Requirements for the cap at the inner end of a pool robot's brush roller. The roller is an ABS tube that turns on a fixed axle and must fill with water when the robot dives. Heights are from the tube's end face, positive into the tube.

- Tube: outside 68 mm, bore 64 mm at the end, narrowing by 0.2 mm in the first 10 mm.
- Axle: 10 mm, with a plastic bush of 12 mm outside diameter pressed into the cap from outside. The bush is 10 mm long with a 1 mm flange, 18 mm across.
- A fixed support stands at -3.4 mm. The bush's flange must run just clear of it.
- Load: 50 N across the axle when the robot stands full of water on its rollers.
- The cap stays in for life.
- 80,000 a year, four in each robot.

There are only 3.4 mm between tube and support. The flange takes 2 mm and the bush's own flange 1 mm, which leaves 0.4 mm of running room.

A spigot 10 mm deep centres the cap in the tube, with a little taper to match the bore and leave a film of adhesive. ABS is chosen because the tube is ABS too, and the two bond well. The seat for the tube's end stays square, so the cap goes home fully.

The hub reaches 8 mm into the tube and holds the bush in a 12 mm seat. Six ribs of 1.6 mm tie it to the spigot and carry the 50 N across the thin disc. Between them are six 12 mm holes, through which the roller floods and drains. A two-plate injection mould forms all this, parted at the flange.

CAD program (FreeCAD, mm):

```python
"""Roller cap. Carries the roller's inner end, and lets the water in."""

import math
import FreeCAD as App
import Part
from FreeCAD import Vector

FINE_DRAFT = 0.6  # ribs, bosses and deep walls
ROOT_R = 0.7
BUSH_OD = 12
ROLLER_R = 34
FLOOD_R = 28.5
ORIGIN = Vector(0, 0, 0)
Z = Vector(0, 0, 1)


def tan(degrees):
    return math.tan(math.radians(degrees))


def polar(radius, degrees):
    return radius * math.cos(math.radians(degrees)), radius * math.sin(math.radians(degrees))


def between(x0, x1, y0, y1, level):
    """A rectangular wire at a level."""
    corners = [(x1, y1), (x0, y1), (x0, y0), (x1, y0), (x1, y1)]
    return Part.makePolygon([Vector(x, y, level) for x, y in corners])


def turned(profile):
    """Revolves a profile of (radius, height) about z."""
    points = [Vector(r, 0, z) for r, z in profile]
    return Part.Face(Part.makePolygon(points + points[:1])).revolve(ORIGIN, Z, 360)


def drafted(x0, x1, y0, y1, start, end, draft=FINE_DRAFT):
    """A rectangular block, narrowing all round by the draft."""
    inset = (end - start) * tan(draft)
    return Part.makeLoft([
        between(x0, x1, y0, y1, start),
        between(x0 + inset, x1 - inset, y0 + inset, y1 - inset, end),
    ], True, True)


def notches(part, floor, top, inner):
    """The edges at which the ribs, the floor and the walls around them meet in a sharp inside corner."""
    edges = []
    for edge in part.Edges:
        in_trough = all(
            floor - 0.01 < v.Z < top + 0.01 and math.hypot(v.X, v.Y) > inner
            for v in edge.Vertexes
        )
        # the long edges along the top of a rib are outside corners
        rib_crest = edge.CenterOfMass.z > top - 0.01 and edge.Length > 2
        if in_trough and not rib_crest:
            edges.append(edge)
    return edges


bore, spigot = BUSH_OD / 2, ROLLER_R - 2.05
cap = turned([
    (bore + 0.4, -2), (ROLLER_R - 0.4, -2), (ROLLER_R - 0.4, 0), (spigot, 0),
    (spigot - 0.17, 9.5), (spigot - 0.6, 10), (spigot - 1.9, 10), (spigot - 2.1, 0.4),
    (bore + 2.6, 0.4), (bore + 2.4, 8), (bore + 0.1, 8), (bore, 5.8), (bore, 0.4), (bore + 0.1, -1.6),
])
rib = drafted(bore + 1.5, spigot - 1, -0.8, 0.8, 0, 7)
cap = cap.fuse([rib.rotated(ORIGIN, Z, 60 * k) for k in range(6)])
cap = cap.makeFillet(ROOT_R, notches(cap, 0.4, 7, bore + 2))  # the seat of the tube's end stays square

holes = []
for k in range(6):
    x, y = polar(FLOOD_R - 6, 30 + 60 * k)
    holes.append(Part.makeCylinder(12 / 2, 2.4, Vector(x, y, -2)))
cap = cap.cut(holes)

result = cap
Part.show(result)
```
